One side of a welded vacuum chamber, 400 mm high and 490 mm deep inside, is a plain wall that must hold the atmosphere out and pass the plasma's heat to a finned cooler on its outside. It stands between a floor and a ceiling that end flush with its outer face, reaches from the rear of the door flange, 25 mm behind the sealing face and flush with the wall inside, to the back of the chamber at 510 mm, and the back wall butts against its inner face. The cooler's 360 x 176 mm base is centred 250 mm behind the sealing face and 95 mm above mid-height, with six M6 screws in three columns 160 mm apart and two rows 162 mm apart; the inside sees oxygen and hydrogen plasma, the wall reaches 60 °C, and 30 are needed a year.

The wall has to be tight, weldable and a good path for heat, which points to aluminium 5083 plate, hard anodised against the plasma. It is 20 mm thick and milled to 485 x 400 mm. The atmosphere then bends it with 0.376 × 0.101 × (400/20)² = 15 MPa, low even for metal softened by welding. Three edges have 6 mm bevels: the inner front one, where the wall is flush with the flange, and the outer top and bottom ones, where it is flush with ceiling and floor. A flush seam has no corner to hold a weld bead; the inner corners at floor and ceiling do, and stay square. The cooler's six M6 threads are blind, 12 mm deep. With the drill's point they end 3.5 mm short of the inside, so no screw can become a leak.

The model, in build123d:

```python
"""Chamber left wall. The origin is the plate's middle, 267.5 mm behind the sealing face at mid-height; +X points into the chamber, +Y to its back."""

from build123d import *

O, X, Y, Z = Vector(0, 0, 0), Vector(1, 0, 0), Vector(0, 1, 0), Vector(0, 0, 1)
SIDES = (-1, 1)
PITCH = {3: 0.5, 4: 0.7, 5: 0.8, 6: 1, 8: 1.25, 10: 1.5, 12: 1.75, 16: 2}
ROOM, ROOM_DEEP = 400, 490
WALL, SLAB = 20, 25  # sides and back; floor, ceiling, flange and door
WELD_BEVEL = 6
HALF = ROOM / 2
OUT_X = HALF + WALL
OUT_Y = ROOM_DEEP + WALL
COOLER_AT = (250, 95)
COOLER_SCREWS = (160, 162)


def spot(at, way=Z, across=None):
    """A place whose z lies along way and whose x lies along across."""
    way = Vector(way)
    return Location(Plane(Vector(at), x_dir=across if across is not None else Y if abs(way.X) > 0.9 else X, z_dir=way))


def about(origin):
    """Lets a piece's features be given where they lie in the machine."""
    return Locations(-Vector(origin))


def pair_of(apart, at, along):
    return [Vector(at) + along * (s * apart / 2) for s in SIDES]


def turned(profile, at=O, way=Z, mode=Mode.ADD):
    """Revolves a profile of (diameter, z)."""
    with BuildPart(mode=Mode.PRIVATE) as body:
        with BuildSketch(Plane.XZ):
            Polygon(*[(d / 2, z) for d, z in profile], align=None)
        revolve(axis=Axis.Z)
    with Locations(*[spot(p, way) for p in (at if isinstance(at, list) else [at])]):
        add(body.part, mode=mode)


def tapped(m, at, way, deep):
    """Blind tapped holes; the drill goes three pitches further."""
    core, end = round(m - PITCH[m] + 0.01, 1), deep + 3 * PITCH[m]
    turned([(0, 0), (m, 0), (m, deep), (core, deep), (core, end), (0, end + 0.3 * core)], at, way, Mode.SUBTRACT)


COOLERS = {s: spot((s * OUT_X, COOLER_AT[0], -s * COOLER_AT[1]), X * s) for s in SIDES}
COOLER_HOLES = [Vector(k * COOLER_SCREWS[0], s * COOLER_SCREWS[1] / 2) for k in (-1, 0, 1) for s in SIDES]
LEFT_WALL_AT, RIGHT_WALL_AT = pair_of(ROOM + WALL, Y * ((SLAB + OUT_Y) / 2), X)


def weld_bevels(plate, *corners):
    """Bevels the edges of a plain plate; each is given by the two ways that its faces look."""
    middle = plate.part.center()
    chamfer([max(plate.edges(), key=lambda edge: (edge.center() - middle).dot(corner)) for corner in corners], WELD_BEVEL)


with BuildPart() as p:
    Box(WALL, OUT_Y - SLAB, ROOM)
    weld_bevels(p, X - Y, -X + Z, -X - Z)
    with about(LEFT_WALL_AT):
        tapped(6, [(COOLERS[-1] * Pos(q)).position for q in COOLER_HOLES], X, 12)

result = p.part
```
